Four gripping heads hang in a row from one rail, and the rail hangs from two cross bars. Datum: the middle of the rail's length, at the bars' underside.

The bars are 31.75 mm wide and have M8 threads at −162.5 and +99 along the rail. The heads hang at ±46 and ±138. Each has a round stem, 22.2 mm across, with an M10 thread in its top and two flats 19 apart. The flats must set the stem's angle, because an air port on its side has to face square to the row. M10 screws come down from above, beside the bars.

A head with its bottle weighs 1.8 kg, doubled by acceleration. The next row's rail may close up end to end, so keep to 352 mm, centred. The gripper is splashed. A year's output takes 2,400.

The rail must carry four stems and turn each one the right way. A groove along its underside does the turning for all of them. At 2,400 a year it pays to have the groove extruded, so the rail is sawn from a 6063-T6 section and only drilled.

The section is 25.4 × 19.05 mm. The groove is 19.4 wide and 3 deep, which gives the 19 mm flats 0.4 of play, so that the stems can't twist far as their screws are tightened. Above it 16 mm of web remains.

A tighter groove can't be extruded safely. One of this width is commonly held to about ±0.25 mm, so at 19.2 it could come out at 18.95 and refuse the flats. At 19.4 the play is 0.15 to 0.65, and a stem can turn by 3.4° at most, which does an air port no harm.

Strength is easy. Four heads at 35 N, all taken at mid-span, give 141 × 261.5 / 4 = 9.2 N m. At a 10.2 mm stem hole the web has 650 mm³, so the stress is 14 MPa. Two 9 mm holes take the M8 screws from below. The rail uses the full 352 mm, which leaves 38 mm beyond the last head.

CAD program (build123d, mm):

```python
"""Head rail."""

import math
from typing import NamedTuple
from build123d import *

FRONT = (1, 0, 0)
FAR = (0, 1, 0)
UP = (0, 0, 1)
DOWN = (0, 0, -1)
ORIGIN = (0, 0, 0)
BOTH = (-1, 1)
LEAD_IN = 0.8  # chamfer on seats and spigots
PITCH = {3: 0.5, 4: 0.7, 5: 0.8, 6: 1, 8: 1.25, 10: 1.5, 12: 1.75, 16: 2, 20: 2.5, 24: 3}
CLEARANCE = {3: 3.4, 4: 4.5, 5: 5.5, 6: 6.6, 8: 9, 10: 11, 12: 13.5, 16: 17.5, 24: 26}


class Holes(NamedTuple):
    """Like holes. at: their mouths; kind: through, blind, drilled (blind, with the drill's point), tap, tap through or ream; spot: diameter and height of a counterbore over the mouth."""
    name: str
    up: tuple
    at: list
    d: float
    depth: float
    kind: str = "through"
    spot: tuple = ()
    fine: float = 0

    @property
    def pitch(self):
        return self.fine or PITCH[self.d]

    @property
    def tap_drill(self):
        return round(self.d - self.pitch + 0.01, 1)

    @property
    def drill_depth(self):
        return self.depth + 2 * self.pitch


class Seat(NamedTuple):
    """A bore that stands on its floor at `at`. rough: its diameter as cast; spigot: the diameter of a boss left in it."""
    name: str
    up: tuple
    at: tuple
    d: float
    height: float
    rough: float = 0
    fit: bool = False
    spigot: float = 0


class Chamfer(NamedTuple):
    """A lead-in at the other mouth of a bore."""
    name: str
    up: tuple
    at: tuple
    d: float


class Flat(NamedTuple):
    """A face milled over length x width about `at`, with the face mill's radius in its corners."""
    name: str
    up: tuple
    at: tuple
    length: float
    width: float
    height: float


class Slot(NamedTuple):
    """A slot with round ends; at: the middle of its floor."""
    name: str
    up: tuple
    at: tuple
    length: float
    width: float
    height: float


FACE_MILL_R = 40


def plane(at, up):
    return Plane(at, x_dir=UP if up[0] and up[1] else FAR if up[0] else FRONT, z_dir=up)


def facing(at, up, turn=0):
    return plane(at, up).location * Rot(0, 0, turn)


def polar(r, angle, about=(0, 0)):
    return about[0] + r * math.cos(math.radians(angle)), about[1] + r * math.sin(math.radians(angle))


def mouths(frame, *groups, lift=0):
    """The places of the screws, pins or plugs in these holes."""
    return [frame * facing(at, holes.up) * Pos(0, 0, lift) for holes in groups for at in holes.at]


def tangents(circles):
    """The straight stretches of an outline that runs anticlockwise round circles (x, y, r); a negative r is a hollow."""
    lines = []
    for (x0, y0, r0), (x1, y1, r1) in zip(circles, circles[1:] + circles[:1]):
        normal = math.degrees(math.atan2(y1 - y0, x1 - x0) - math.acos((r0 - r1) / math.hypot(x1 - x0, y1 - y0)))
        lines.append((polar(r0, normal, (x0, y0)), polar(r1, normal, (x1, y1))))
    return lines


def oblong(x0, x1, y0, y1, r):
    return [(x0 + r, y0 + r, r), (x1 - r, y0 + r, r), (x1 - r, y1 - r, r), (x0 + r, y1 - r, r)]


def outline(circles, on=Plane.XY):
    lines = tangents(circles)
    with BuildSketch(on) as sketch:
        with BuildLine():
            for (a, b), (c, _) in zip(lines, lines[1:] + lines[:1]):
                Line(a, b)
                TangentArc(b, c, tangent=Vector(b) - Vector(a))
        make_face()
    return sketch.sketch


def profile(corners, on=Plane.XZ):
    """A polygon of corners (x, y), or (x, y, radius) where they are rounded."""
    with BuildSketch(on) as sketch:
        with BuildLine():
            Polyline(*[c[:2] for c in corners], close=True)
        make_face()
        for x, y, r in (c for c in corners if len(c) == 3):
            fillet(sketch.vertices().sort_by_distance((x, y, 0))[0], r)
    return sketch.sketch


def turned(corners, at=ORIGIN, up=UP):
    """A solid of revolution from corners (r, z)."""
    axis = plane(at, up)
    with BuildPart() as body:
        revolve(profile(corners, Plane(at, x_dir=axis.x_dir, z_dir=-axis.y_dir)), Axis(at, up))
    return body.part


def machine(*cuts):
    """Cuts faces, seats and holes from the part that is being built."""
    for cut in cuts:
        if isinstance(cut, Flat):
            patch = oblong(-cut.length / 2, cut.length / 2, -cut.width / 2, cut.width / 2, FACE_MILL_R)
            extrude(outline(patch, plane(cut.at, cut.up)), cut.height, dir=cut.up, mode=Mode.SUBTRACT)
        elif isinstance(cut, Slot):
            ends = [(s * (cut.length - cut.width) / 2, 0, cut.width / 2) for s in BOTH]
            extrude(outline(ends, plane(cut.at, cut.up)), cut.height, dir=cut.up, mode=Mode.SUBTRACT)
        elif isinstance(cut, Chamfer):
            add(turned([(0, -LEAD_IN), (cut.d / 2, -LEAD_IN), (cut.d / 2 + LEAD_IN, 0), (0, 0)], cut.at, cut.up), mode=Mode.SUBTRACT)
        elif isinstance(cut, Seat):
            r, h = cut.d / 2, cut.height
            mouth = [(r, h - LEAD_IN), (r + LEAD_IN, h)] if cut.fit else [(r, h)]
            add(turned([(cut.spigot / 2, 0), (r, 0), *mouth, (cut.spigot / 2, h)], cut.at, cut.up), mode=Mode.SUBTRACT)
        else:
            r = cut.d / 2
            head = [(0, cut.spot[1]), (cut.spot[0] / 2, cut.spot[1]), (cut.spot[0] / 2, 0)] if cut.spot else [(0, 0)]
            tip = [(cut.tap_drill / 2, -cut.depth), (cut.tap_drill / 2, -cut.drill_depth), (0, -cut.drill_depth)] if cut.kind == "tap" else [(0, -cut.depth - 0.6 * r * (cut.kind == "drilled"))]
            tool = turned([*head, (r, 0), (r, -cut.depth), *tip])
            with Locations(*mouths(Pos(), cut)):
                add(tool, mode=Mode.SUBTRACT)


def mirrored(half):
    return half + [(a, -b) for a, b in half[::-1]]


HEAD_PITCH = 92
HEADS_IN_ROW = 4
CARRIAGE_L = HEADS_IN_ROW * HEAD_PITCH
CARRIAGE_GAP = 16  # left free between this rail and the next one in line
HEADS_Y = [HEAD_PITCH * (k - (HEADS_IN_ROW - 1) / 2) for k in range(HEADS_IN_ROW)]
BARS_Y = (-162.5, 99)
HEAD_RAIL_W, HEAD_RAIL_T, HEAD_RAIL_L = 25.4, 19.05, CARRIAGE_L - CARRIAGE_GAP
STEM_FLATS, STEM_FLATS_Z = 19, (-14, 3)  # they stand in a groove of the rail, and so turn every air port the same way
RAIL_GROOVE = (STEM_FLATS + 0.4, STEM_FLATS_Z[1])  # the width is extruded to within 0.25, and must still take the flats
HEAD_RAIL_WEB = HEAD_RAIL_T - RAIL_GROOVE[1]
HEAD_RAIL_SECTION = mirrored([(0, HEAD_RAIL_W / 2), (-HEAD_RAIL_T, HEAD_RAIL_W / 2), (-HEAD_RAIL_T, RAIL_GROOVE[0] / 2), (-HEAD_RAIL_WEB, RAIL_GROOVE[0] / 2)])  # z, x
HEAD_RAIL_BOLTS = Holes("screw hole", DOWN, [(0, y, -HEAD_RAIL_WEB) for y in BARS_Y], CLEARANCE[8], HEAD_RAIL_WEB)
HEAD_RAIL_STEM_BOLTS = Holes("stem screw hole", UP, [(0, y, 0) for y in HEADS_Y], 10.2, HEAD_RAIL_WEB)

with BuildPart() as rail:
    extrude(profile(HEAD_RAIL_SECTION, Plane.ZX), HEAD_RAIL_L / 2, both=True)
    machine(HEAD_RAIL_BOLTS, HEAD_RAIL_STEM_BOLTS)

result = rail.part
```
